Two cross-walls locate a glider's internal frame in its hull; 24 are needed a year. One design should suit both stations. Coordinates are y sideways, z up, from the hull's axis.

- Rests inside a hull ring of radius 82, which slides over it.
- 25 mm column at the centre; its hub takes M4 screws at (±18, 0).
- M5 tie rods at (±40, ±60).
- Batteries 33.5 mm in diameter at (±17, ±62) must come out endways past the disc. Their end caps fasten with M3 at (±40, ±49).
- Gearmotor shaft at (−51.1, 29.5) and sensor shaft at (51.1, 29.5), both with 10 mm bosses; they set a gear mesh. Motor screws M3 at y −26.1 and −59.1, z 20.5 and 38.5.
- Deck screws M3 at (±24, −16); tray screws M4 at (±28, −42.5).
- Cable bundles pass on both sides.
- Frame of 16 kg, 3 g jolts.

A flat pattern suits laser cutting, so the disc is 4 mm 6061-T6 sheet with a radius of 81.5 mm. That leaves 0.5 mm to the hull's ring.

The batteries leave through two gates, open at the rim and rounded to the cells with 0.5 mm of play round each. They set the narrowest web: 3 mm beside each tie rod hole. The rod's clamped end backs the sheet there.

Two upright slots, 58 × 24 mm, pass the cables and leave 5 mm of rim. The gear mesh depends on the distance from column to shafts, so the central bore, the 10.02 mm pilots and the screw holes are drilled in one set-up after cutting. Every hole is in both discs. A few stay empty at each station, which costs less than keeping two patterns.

The model, in build123d:

```python
"""Frame disc."""

import math
from build123d import *

FORE = (1, 0, 0)
PORT = (0, 1, 0)
STARBOARD = (0, -1, 0)
SIDES = (1, -1)
CLEAR = {3: 3.4, 4: 4.5, 5: 5.5}  # ISO 273 medium holes
TRAY_SCREWS = [(s * 28, -42.5) for s in SIDES]
STRING_L = 223
STRING_PITCH = 34
CELL_OD = 33.5
DISC_R, DISC_T, AFT_DISC_AT = 81.5, 4, 188
DECK_AT = AFT_DISC_AT + DISC_T
CUP_PROUD = 1
CUP_EAR = (40, -13)
GATE_W = CELL_OD + 1  # with the fore cup off, the string is drawn out through a gate in the disc
DECK_L = STRING_L + 2 * CUP_PROUD
MID_DISC_AT = DECK_AT + DECK_L
TIE_RODS = [(a * 40, b * 60) for a in SIDES for b in SIDES]
FIXED_STRING_Z, DISC_WINDOW_AT, DISC_WINDOW = 62, (55, -16), (58, 24)
COLUMN_D = 25
HUB_SCREW_Y = 18
DECK_Z = -13
DECK_T = 6
DECK_SCREW_Y = 24
MODULE = 1
GEAR_TEETH = 100
PINION_TEETH = 18
ROLL_CENTRES, ROLL_DRIVE_CLOCK = MODULE * (GEAR_TEETH + PINION_TEETH) / 2, 60
WORM_HOLES = [(x, s * 9) for x in (-25, 8) for s in SIDES]
PILOT_HOLE = 10.02


def clock(r, angle):
    return r * math.sin(math.radians(angle)), r * math.cos(math.radians(angle))


def spot(point, way, across=None):
    """A place whose z axis points along the way."""
    return Plane(origin=point, z_dir=way, x_dir=across or (PORT if abs(way[0]) > 0.9 else None)).location


def on_face(x, points, way=FORE):
    return [spot((x, y, z), way) for y, z in points]


def lower(places, depth):
    return [place * Pos(0, 0, -depth) for place in places]


FIXED_STRINGS = [spot((0, 0, s * FIXED_STRING_Z), FORE, (0, s, 0)) for s in SIDES]
CUP_EARS = [(s * CUP_EAR[0], CUP_EAR[1]) for s in SIDES]
CUP_SCREWS = [tuple((string * Pos(*ear)).position)[1:] for string in FIXED_STRINGS for ear in CUP_EARS]
ROLL_MOTOR, ROLL_POT = (spot((MID_DISC_AT, *clock(ROLL_CENTRES, s * ROLL_DRIVE_CLOCK)), FORE, STARBOARD) for s in (-1, 1))
ROLL_MOTOR_SCREWS = [tuple((ROLL_MOTOR * Pos(*p)).position)[1:] for p in WORM_HOLES]
HUB_SCREWS, DECK_SCREWS = [(s * HUB_SCREW_Y, 0) for s in SIDES], [(s * DECK_SCREW_Y, DECK_Z - DECK_T / 2) for s in SIDES]


def drill(places, d, depth, start=0):
    with Locations(*lower(places, start)):
        Cylinder(d / 2, depth - start, align=(Align.CENTER, Align.CENTER, Align.MAX), mode=Mode.SUBTRACT)


def frame_disc_plan():
    with BuildSketch() as plan:
        Circle(DISC_R)
        with Locations(*((0, s * (FIXED_STRING_Z + GATE_W / 2)) for s in SIDES)):
            RectangleRounded(STRING_PITCH + GATE_W, 2 * GATE_W, GATE_W / 2, mode=Mode.SUBTRACT)
        fillet(plan.vertices().group_by(Axis.Y)[0] + plan.vertices().group_by(Axis.Y)[-1], 1)
        with Locations(*((s * DISC_WINDOW_AT[0], DISC_WINDOW_AT[1]) for s in SIDES)):
            SlotOverall(*DISC_WINDOW, rotation=90, mode=Mode.SUBTRACT)
    return plan.sketch


def frame_disc_holes():
    """Diameter and places of the plain holes."""
    pilots = [tuple(place.position)[1:] for place in (ROLL_MOTOR, ROLL_POT)]
    return (COLUMN_D + 0.1, [(0, 0)]), (PILOT_HOLE, pilots), (CLEAR[5], TIE_RODS), (CLEAR[4], HUB_SCREWS), (CLEAR[3], ROLL_MOTOR_SCREWS + DECK_SCREWS)


with BuildPart() as disc:
    extrude(Plane.YZ * frame_disc_plan(), amount=DISC_T)
    for d, points in (*frame_disc_holes(), (4, TRAY_SCREWS), (3, CUP_SCREWS)):
        drill(on_face(DISC_T, points), d, DISC_T)

result = disc.part
```
